Each time the owner of a robot cleaner slides the dust cassette home, two air ports have to meet tightly: dirty air in, filtered air out. Sizes are in mm, with x from the robot's centre line and z from the floor.

- Dirty port: x −28 to 46, z 44.5 to 53. Clean port: x −28.2 to 48.9, z 58.5 to 66.3. They lie in one flat face on the robot's side.
- The cassette's dirty port matches the robot's. Its clean one, x −28 to 46 and z 58.5 to 65.5, is the mouth of a spout with end walls of 2; a seam of 0.15 beside them leads to the dirty bin.
- With the cassette latched, its face stands about 2.0 off at the dirty port and 2.2 at the clean one.
- It arrives square to the face, without rubbing.
- Leaks between the ports would carry dust past the filter; the blower makes 1.5 kPa.
- Room: x −33.8 to 51.8, z 41 to 68.5.
- It stays on the robot when the cassette leaves.
- 60,000 a year.

One gasket for both ports is better than two rings: the bar between them also keeps dirty air from clean. It is die-cut from closed-cell foam, which recovers after each removal and needs little push from the latch.

At 3 mm thick it is squeezed by 1.0 mm at the dirty port and 0.8 mm at the clean one, wherever the robot's face backs it, so it takes up their different gaps. The lower window matches the dirty port; the upper one, x −28 to 46 and z 58.5 to 64.7, follows the cassette's clean port to within 0.8 mm. Round them stand 4 mm at the ends and a little over 3 mm above and below, as much as the room allows with some clearance. The bar between the ports is 5.5 mm wide. The back is glued to the robot's face.

To seal the clean port at the +x end, the gasket needs a wall in the robot's air duct. The duct's opening runs on to x 48.9 there, which leaves 2.9 of the 4 mm of foam with nothing behind it, just where the spout's wall and seam meet it (x 46 to 48.15). Dusty air can slip from the seam into the clean port, past the filter. So the duct's designer is asked for an upright wall 1.8 mm thick, flush with the face, that closes the opening from x 46 to 48.9 over its full height, z 58.5 to 66.3. It backs all 4 mm of the foam, and takes nothing from the air's way, as the gasket's window and the cassette's port end at x 46 too. Until the duct has this wall, the gasket does not seal the clean port at the +x end, so the wall must be settled before the gasket is made. At the other end 2.0 mm of the foam is backed, and above the port 1.6 mm: narrow, but pressed between solid faces.

The model, in build123d:

```python
"""Port gasket, drawn flat: x is the robot's x, and y the height above the floor. z = 0 is the side toward the cassette, z = 3 the glued back."""

from build123d import *

DRAFT = 0.6
PORT_X = (-28, 46)
INLET_Z = (44.5, 53)
OUTLET_Z = (58.5, 64.7)
GASKET_T = 3
LID_TOP = 67.9


def rect(x0, x1, y0, y1, r=0):
    with BuildSketch() as sketch:
        with Locations(((x0 + x1) / 2, (y0 + y1) / 2)):
            Rectangle(abs(x1 - x0), abs(y1 - y0))
        if r:
            fillet(sketch.vertices(), r)
    return sketch.sketch


def prism(profile, z0, z1, angle=DRAFT, on=Plane.XY):
    """The profile extruded from z0 to z1. Walls over 3 mm high lean in by the draft angle on the way, or out if it is negative."""
    way, bodies = Vector(0, 0, z1 - z0), []
    for face in profile.faces():
        body = Solid.extrude(face.moved(Pos(0, 0, z0)), way)
        if angle and way.length > 3:
            body = body.draft([f for f in body.faces() if abs(f.normal_at().Z) < 0.01], Plane((0, 0, z0), z_dir=way), angle)
        bodies.append(body.moved(on.location))
    return bodies[0] if len(bodies) == 1 else Part(bodies)


def pad(profile, z0, z1, angle=DRAFT, on=Plane.XY):
    add(prism(profile, z0, z1, angle, on))


with BuildPart() as gasket:
    pad(rect(PORT_X[0] - 4, PORT_X[1] + 4, INLET_Z[0] - 3.2, LID_TOP, 2) - rect(*PORT_X, *INLET_Z, 1) - rect(*PORT_X, *OUTLET_Z, 1), 0, GASKET_T)

result = gasket.part
```
